Carries everything on a small quadcopter. Datum: centre of the top face, nose to -y; u and v are x and y turned -45°.

- Motors on top at (±31, ±33): 13 mm bases, four M2 threads on a 9 mm circle, screwed from below; shaft end needs 4.2 mm free.
- Circuit board, 30 mm square along u, v, floating 1.5 mm above; parts reach 3.4 mm below the datum. 0805 capacitors on its underside at (u, v) = ±(11.9, 3.4) and ±(11.9, 7).
- Cover: four 4 mm posts on a 25.5 mm square along u, v, ending 0.6 mm below the datum; 2 x 12 pan-head screws from below, heads 4 x 1.6 mm.
- Spare board pattern: 20 mm square along u, v, M2.
- USB plug, 10.6 x 8.5 mm, from below at u 4, v -12.6.
- Pack beneath, 25 (u) x 38 mm; 12 x 1 mm strap down its flanks.
- Two 1.8 mm battery leads at the +v edge, u 6, held by a 2 x 1 mm tie.
- Brief loads: 20 N down on a motor, 50 N on an arm's tip, inward along the arm.
- 60 °C storage; 200 a year, often replaced.

Frames get broken, so a spare must be cheap, and 200 a year don't pay for a mould. I print it solid in PETG, which stands 60 °C, flat on its underside so that the arms bend along their layers.

Each arm is two splayed struts, 2.5 mm wide and 6 mm deep. 20 N on a motor gives 20 x 27 / (2 x 14.5) = 19 MPa, against about 35 allowed. The 50 N on the tip push both struts, with 50 / (2 x cos 20°) = 27 N each, or about 2 MPa. A sideways blow on the tip mostly pushes one strut and pulls the other.

The middle is a 36 mm square with a 30 mm pocket, 4.5 mm deep, for the board's lower parts. Bosses carry the posts in 4.6 mm seats, which leaves 0.3 mm all round for print scatter. Bores 2.4 mm deep sink the screw heads clear of the pack. The strap's 13 x 2 mm slots lie straight above the pack's flanks. The 11 x 8.8 mm USB window narrows upwards at a slope that prints without support. Two holes through the rim take the tie.

CAD program (CadQuery, mm):

```python
"""Frame. z = 0 is its underside; the brief's datum, the top face, lies at z = 6."""

import math
import cadquery as cq

SIDES = (1, -1)
DIAMOND = -45  # board, battery and the frame's middle are turned so that a corner points forward (-y)
M2_CLEAR = 2.4
MOTOR_X, MOTOR_Y = 31, 33  # 90 mm diagonal, for 51 mm propellers
FRAME_DEPTH, STRUT_WIDTH, FRAME_CHAMFER = 6, 2.5, 0.3
TIP_X, TIP_Y = 38.5, 41.5
SHOULDER = 9  # from a pad's tip to where its struts begin
WAIST_X, WAIST_Y = 24.5, 27  # notches between the arms
TIP_RADIUS, SHOULDER_RADIUS, WAIST_RADIUS, WINDOW_RADIUS = 1.5, 5, 5, 2.5
PAD_BACK = 6  # a pad's inner edge, from the shaft
MIDDLE = 36
POCKET, POCKET_FLOOR, POCKET_ROUND, STACK_BOSS = 30, 1.5, 1, 8  # room for the board's lower parts and solder joints
STACK_PATTERN = 25.5  # whoop board standard
SPARE_PATTERN, SPARE_BOSS = 20, 4.6  # 20 x 20 board standard
SPARE_HOLE, SPARE_DEPTH = 1.8, 3  # an M2 screw bites in it
HEAD_BORE, HEAD_BORE_DEPTH = 4.4, 2.4  # the stack screws' heads lie sunk above the battery
MOTOR_CIRCLE = 9  # 11xx motor standard, 4 x M2
SHAFT_RELIEF = 4.2
POST_SEAT_D, POST_SEAT_DEPTH = 4.6, 0.6  # for the canopy's posts, with room for the scatter of both prints
SLOT_LENGTH, SLOT_WIDTH = 13, 2  # for the strap, straight above the pack's flanks
USB_WINDOW, USB_WINDOW_ROUND = (11, 8.8), 1  # for a Micro-B plug's body, 10.6 x 8.5 at most by the USB standard
USB_ROOF = (4.3, 2.1)  # where the window undercuts rim and boss it closes in at a slope that prints without support
USB_ROOM, BULK_ROOM = (9, 3.9), (2.4, 3)  # reliefs in the spare bosses beside socket and capacitors: the board floats on its grommets
RELIEF_ROUND, BULK_ROOM_DEPTH = 0.5, 1.2
LEAD_TIE_AT, TIE_HOLE = (6, -3.3), (1.5, 2.4)  # u, and z from the top face: the battery leads are tied to the rear left rim
USB_AT = (4, -12.6)
BULK_EDGE, BULK_PLACES = 11.9, (3.4, 7)  # the pack rail's 0805 capacitors, on the underside at two opposite edges
BATTERY = (25, 38, 14)
BATTERY_WIRE = 1.8
EAR_RADIUS = STACK_PATTERN / math.sqrt(2)
SPARE_RADIUS = SPARE_PATTERN / math.sqrt(2)
PACK_SIDE = BATTERY[0] / 2

turn = math.radians(DIAMOND)
middle = cq.Plane(origin=(0, 0, 0), xDir=(math.cos(turn), math.sin(turn), 0), normal=(0, 0, 1))
top = cq.Workplane("XY", origin=(0, 0, FRAME_DEPTH))

arm = [(WAIST_X, 0), (TIP_X, TIP_Y - SHOULDER), (TIP_X, TIP_Y), (TIP_X - SHOULDER, TIP_Y), (0, WAIST_Y)]
half = arm + [(-x, y) for x, y in arm[-2:0:-1]]
outline = half + [(-x, -y) for x, y in half]
between_pads = (MOTOR_X + MOTOR_Y) * math.sqrt(2) - 2 * PAD_BACK
windows = (
    cq.Workplane("XY")
    .polyline(outline)
    .close()
    .offset2D(-STRUT_WIDTH, "intersection")
    .extrude(FRAME_DEPTH)
    .cut(cq.Workplane(middle).rect(MIDDLE, MIDDLE).extrude(FRAME_DEPTH))
    .intersect(cq.Workplane(middle).rect(between_pads, between_pads).extrude(FRAME_DEPTH))
    .edges("|Z")
    .fillet(WINDOW_RADIUS)
)

frame = cq.Workplane("XY").polyline(outline).close().extrude(FRAME_DEPTH)
# waists, shoulders and tips, told apart by their distance from the centre
for near, far, radius in ((0, 30, WAIST_RADIUS), (40, 52, SHOULDER_RADIUS), (55, 60, TIP_RADIUS)):
    frame = (
        frame.edges("|Z")
        .filter(lambda e: near < math.hypot(e.Center().x, e.Center().y) < far)
        .fillet(radius)
    )
frame = frame.cut(windows).faces("|Z").edges().chamfer(FRAME_CHAMFER)

pocket = (
    cq.Sketch()
    .rect(POCKET, POCKET, angle=DIAMOND)
    .parray(EAR_RADIUS, 0, 360, 4)
    .circle(STACK_BOSS / 2, mode="s")
    .reset()
    .parray(SPARE_RADIUS, 0, 360, 4)
    .circle(SPARE_BOSS / 2, mode="s")
    .reset()
    .vertices()
    .fillet(POCKET_ROUND)
    .reset()
)
frame = frame.cut(cq.Workplane("XY", origin=(0, 0, POCKET_FLOOR)).placeSketch(pocket).extrude(FRAME_DEPTH))

motors = [(i * MOTOR_X, j * MOTOR_Y) for i in SIDES for j in SIDES]
r = MOTOR_CIRCLE / 2
motor_screws = [(x + dx, y + dy) for x, y in motors for dx, dy in ((r, 0), (0, r), (-r, 0), (0, -r))]
frame = frame.copyWorkplane(top).pushPoints(motors).hole(SHAFT_RELIEF)
frame = frame.copyWorkplane(top).pushPoints(motor_screws).hole(M2_CLEAR)
strap_slots = (
    cq.Workplane(middle)
    .pushPoints([(side * (PACK_SIDE + SLOT_WIDTH / 2), 0) for side in SIDES])
    .rect(SLOT_WIDTH, SLOT_LENGTH)
    .extrude(FRAME_DEPTH)
    .edges("|Z")
    .fillet(SLOT_WIDTH / 4)
)
frame = frame.cut(strap_slots)

usb_sections = [
    cq.Sketch().rect(*size).vertices().fillet(USB_WINDOW_ROUND).reset().moved(cq.Location(cq.Vector(*USB_AT, z)))
    for z, size in ((0, USB_WINDOW), (POCKET_FLOOR, USB_WINDOW), (FRAME_DEPTH, USB_ROOF))
]
frame = frame.cut(cq.Workplane(middle).placeSketch(*usb_sections).loft(ruled=True))
usb_room = (
    cq.Workplane(middle)
    .pushPoints([USB_AT])
    .rect(*USB_ROOM)
    .extrude(FRAME_DEPTH)
    .edges("|Z")
    .fillet(RELIEF_ROUND)
)
bulk_rooms = (
    cq.Workplane(middle)
    .workplane(offset=FRAME_DEPTH)
    .pushPoints([(side * BULK_EDGE, side * BULK_PLACES[-1]) for side in SIDES])
    .rect(*BULK_ROOM)
    .extrude(-BULK_ROOM_DEPTH)
    .edges("|Z")
    .fillet(RELIEF_ROUND)
)
tie_holes = (
    cq.Workplane(middle)
    .workplane(offset=FRAME_DEPTH + LEAD_TIE_AT[1])
    .pushPoints([(LEAD_TIE_AT[0] + side * (BATTERY_WIRE + TIE_HOLE[0] / 2), POCKET / 2) for side in SIDES])
    .box(TIE_HOLE[0], MIDDLE - POCKET, TIE_HOLE[1])
)
frame = frame.cut(usb_room).cut(bulk_rooms).cut(tie_holes)

frame = frame.copyWorkplane(top).polarArray(EAR_RADIUS, 0, 360, 4).hole(POST_SEAT_D, POST_SEAT_DEPTH)
frame = frame.copyWorkplane(top).polarArray(SPARE_RADIUS, 0, 360, 4).hole(SPARE_HOLE, SPARE_DEPTH)
frame = (
    frame.copyWorkplane(cq.Workplane("YX"))
    .polarArray(EAR_RADIUS, 0, 360, 4)
    .cboreHole(M2_CLEAR, HEAD_BORE, HEAD_BORE_DEPTH)
)

result = frame
```
